We need 800 a year of a support that holds the loose slats of a laser cutting table upright, four side by side in each machine. Measured from the first slat, it rests on four cross bars, each 40 mm wide, with centres at 7, 1010, 2025 and 3020 mm; it carries 61 slats at 50 mm pitch, each 3 mm thick and 80 mm high, whose tips must stand 130 mm above the bars and whose teeth are cut down to 56 mm above their foot. Sheet and slats weigh 7.1 kN, of which the most loaded support takes 37%, spread along its length, and as slats burn away in sparks and slag, one person must be able to lift them out by hand.

Sixty-one slats have to stand at an exact pitch and come out without tools, so I laser-cut a comb with open slots from 8 mm S235. It is 3053 mm long and ends flush with the outer bars, to which it is welded.

The slats are 80 mm high and their tips stand at 130 mm, which puts the slot floors at 50 mm. With the slots 40 mm deep the comb is 90 mm high. Its top then lies 40 mm under the sheet and 16 mm below the roots of the slats' teeth.

Each slot is 3.6 mm wide. The 0.6 mm of play lets a slat drop in, and over 40 mm of depth it lets the tip lean by about 1.2 mm.

Only the 50 mm under the slots carries load. 2.6 kN over 3.05 m gives 110 N m in the longest span of 1015 mm. On 8 x 50²/6 = 3330 mm³ that is 33 MPa.

The part in build123d (millimetres):

```python
"""Slat comb."""

import math
from build123d import *

CABINET_Y = 280
CROSS_W, BAY_PITCH, BAYS = 100, 1015, 3
CROSS_Y = [CABINET_Y + CROSS_W / 2 + BAY_PITCH * k for k in range(BAYS)]
SLAT_T = 3
SLAT_PITCH = 50
SLATS = 61
SLAT_Y = 335
COMB_T = 8
COMB_H = 90
COMB_SLOT = 40
BAR_W = 40
BAR_Y = (342, *CROSS_Y[1:], 3355)
UP = (0, 0, 1)
TO_RIGHT = (1, 0, 0)
BACK = (0, 1, 0)


def outline(points):
    """A flat face through corners (u, v) or (u, v, radius)."""
    spots, bends = [Vector(*p[:2]) for p in points], []
    for k, p in enumerate(points):
        at, radius = spots[k], p[2] if len(p) > 2 else 0
        before, after = (spots[k - 1] - at).normalized(), (spots[(k + 1) % len(spots)] - at).normalized()
        half = math.radians(before.get_angle(after)) / 2
        reach = radius / math.tan(half)
        crown = at + (before + after).normalized() * (radius / math.sin(half) - radius) if radius else None
        bends.append((at + before * reach, crown, at + after * reach))
    edges = []
    for (start, crown, end), following in zip(bends, bends[1:] + bends[:1]):
        if crown is not None:
            edges.append(Edge.make_three_point_arc(start, crown, end))
        if (following[0] - end).length > 0.001:
            edges.append(Edge.make_line(end, following[0]))
    return Face(Wire(edges))


def prism(axis, start, end, points, mode=Mode.ADD):
    """Extrudes an outline along X (points y, z), Y (x, z) or Z (x, y)."""
    plane, way = {"X": (Plane.YZ.offset(start), TO_RIGHT), "Y": (Plane.XZ.offset(-start), BACK), "Z": (Plane.XY.offset(start), UP)}[axis]
    extrude(plane * outline(points), amount=end - start, dir=way, mode=mode)


def about(size, middle=0):
    return middle - size / 2, middle + size / 2


slot, floor = (SLAT_T + 0.6) / 2, COMB_H - COMB_SLOT
start, end = BAR_Y[0] - BAR_W / 2 - SLAT_Y, BAR_Y[-1] + BAR_W / 2 - SLAT_Y
slots = [(k * SLAT_PITCH + u, v) for k in range(SLATS) for u, v in ((-slot, COMB_H), (-slot, floor), (slot, floor), (slot, COMB_H))]
with BuildPart() as part:
    prism("X", *about(COMB_T), [(start, 0), (start, COMB_H), *slots, (end, COMB_H), (end, 0)])

result = part.part
```
